I need the small half of a servo's first reduction gear. It spins on a fixed, hardened 3 mm pin at up to about 2,700 rpm and carries 0.07 N·m when the servo stalls.

Heights in mm from the deck that the pin stands in: a bush flange ends at 0.4, and the next gear on the pin begins at 5.5. A separate brass wheel, 23.7 mm across, lies between 0.7 and 2.2 and has to turn with your part; its hole will be cut to suit. Your teeth drive a steel wheel with 58 teeth of module 0.4, 20°, shifted by −0.4, on an axis 14 mm away, between 2.85 and 4.85. Leave 0.1 mm of end play at each end. There is grease, but no other lubrication. 10,000 a year.

Phosphor bronze suits both jobs here: it runs on a hardened pin without a bush, and it is strong enough for the teeth. In a stall they carry 0.07 N·m / 2.4 mm = 29 N.

The centres leave 12 teeth. So few would be undercut, so they are shifted out by 0.4 module. They stand 3.2 mm long, which covers the steel wheel with room at both ends.

To drive the brass wheel, the same teeth run on below as a stub, 1.7 mm long and turned down to 5.1 mm. One pass of the hob cuts both. The stub presses into a toothed hole, so teeth carry the torque, and the step above it sets the wheel's height.

That press closes the bore slightly, and the metal under the tooth roots is only about 0.5 mm thick. So the bore is opened to 3.1 mm for the lowest 2.2 mm, and runs on the pin at 3.03 mm above that.

The part in build123d (millimetres):

```python
"""Gear 1 pinion. Its teeth run on, turned down, as the stub that is pressed into the wheel. It bears on the pin above the stub only. The origin is at the stub's underside, 0.5 above the deck."""

from math import acos, cos, degrees, pi, radians, sin, tan
from typing import NamedTuple
from build123d import *

class Teeth(NamedTuple):
    """Involute teeth; shift, addendum and root radius in modules, backlash in mm off the tooth's thickness."""

    module: float
    count: int
    shift: float
    pressure: float = 20
    backlash: float = 0.035
    addendum: float = 1
    root_r: float = 0

    @property
    def tip_d(self):
        return self.module * (self.count + 2 * self.addendum + 2 * self.shift)

    @property
    def root_d(self):
        return self.module * (self.count - 2.5 + 2 * self.shift)

    @property
    def base_d(self):
        return self.module * self.count * cos(radians(self.pressure))

    def half_angle(self, d):
        """Half the angle that a tooth spans at diameter d, in degrees."""
        angle, there = radians(self.pressure), acos(min(self.base_d / d, 1))
        thickness = self.module * (pi / 2 + 2 * self.shift * tan(angle)) - self.backlash
        return degrees(thickness / (self.module * self.count) + tan(angle) - angle - tan(there) + there)


def mesh(module, pinion, wheel, shift=0.4):
    return Teeth(module, pinion, shift), Teeth(module, wheel, -shift)


PINION_1, WHEEL_2 = mesh(0.4, 12, 58)
BREAK = 0.15  # chamfer on turned edges
RUN_PLAY = 0.03
CENTRE_PIN_D = 3
STUB_D = 5.1
STUB_L = 1.7
PINION_1_FACE = 3.2
STUB_BORE, STUB_BORE_L = 3.1, 2.2  # the press closes the stub by about 0.012, so there the bore stands off the pin


def above(z):
    return Plane.XY.offset(z)


def polar(d, angle):
    return d / 2 * cos(radians(angle)), d / 2 * sin(radians(angle))


def section(points, x=0):
    """Half section of a round feature from (diameter, z) points, about the upright axis at x."""
    with BuildSketch(Plane.XZ) as half:
        with BuildLine():
            Polyline(*[(x + d / 2, z) for d, z in points], close=True)
        make_face()
    return half.sketch


def toothed(teeth, root_d=None, tip_d=None):
    """Outline of a gear with a tooth on +x, cut off at other diameters if these are given."""
    root_d, tip_d = root_d or teeth.root_d, tip_d or teeth.tip_d
    start_d, pitch = max(root_d, teeth.base_d), 360 / teeth.count
    steps = [start_d + (tip_d - start_d) * share for share in (0, 0.15, 0.4, 0.7, 1)]
    foot, crest = teeth.half_angle(start_d), teeth.half_angle(tip_d)
    with BuildLine() as tooth:
        for side in (-1, 1):
            Spline(*[polar(d, side * teeth.half_angle(d)) for d in steps])
            if start_d > root_d:
                Line(polar(root_d, side * foot), polar(start_d, side * foot))
        ThreePointArc(*[polar(tip_d, angle) for angle in (-crest, 0, crest)])
        ThreePointArc(*[polar(root_d, angle) for angle in (foot, pitch / 2, pitch - foot)])
    outline = Face(Wire([edge.rotate(Axis.Z, k * pitch) for k in range(teeth.count) for edge in tooth.edges()]))
    if teeth.root_r:
        outline = outline.fillet_2d(teeth.root_r * teeth.module, [v for v in outline.vertices() if Vector(v).length < root_d / 2 + 0.01])
    return outline


def tooth_gaps(teeth, z):
    """What the hob takes out of a blank, drawn at height z."""
    with BuildSketch() as gaps:
        Circle(teeth.tip_d / 2 + 1)
        add(toothed(teeth, tip_d=teeth.tip_d + 0.05), mode=Mode.SUBTRACT)
    return above(z) * gaps.sketch


bore, tip_d, top = CENTRE_PIN_D + RUN_PLAY, PINION_1.tip_d, STUB_L + PINION_1_FACE
with BuildPart() as pinion:
    inside = [(bore + 2 * BREAK, top), (bore, top - BREAK), (bore, STUB_BORE_L), (STUB_BORE, STUB_BORE_L), (STUB_BORE, BREAK), (STUB_BORE + 2 * BREAK, 0)]
    outside = [(STUB_D - 2 * BREAK, 0), (STUB_D, BREAK), (STUB_D, STUB_L), (tip_d, STUB_L), (tip_d, top - BREAK), (tip_d - 2 * BREAK, top)]
    revolve(section(inside + outside), Axis.Z)
    extrude(tooth_gaps(PINION_1, 0), top, mode=Mode.SUBTRACT)

result = pinion.part
```
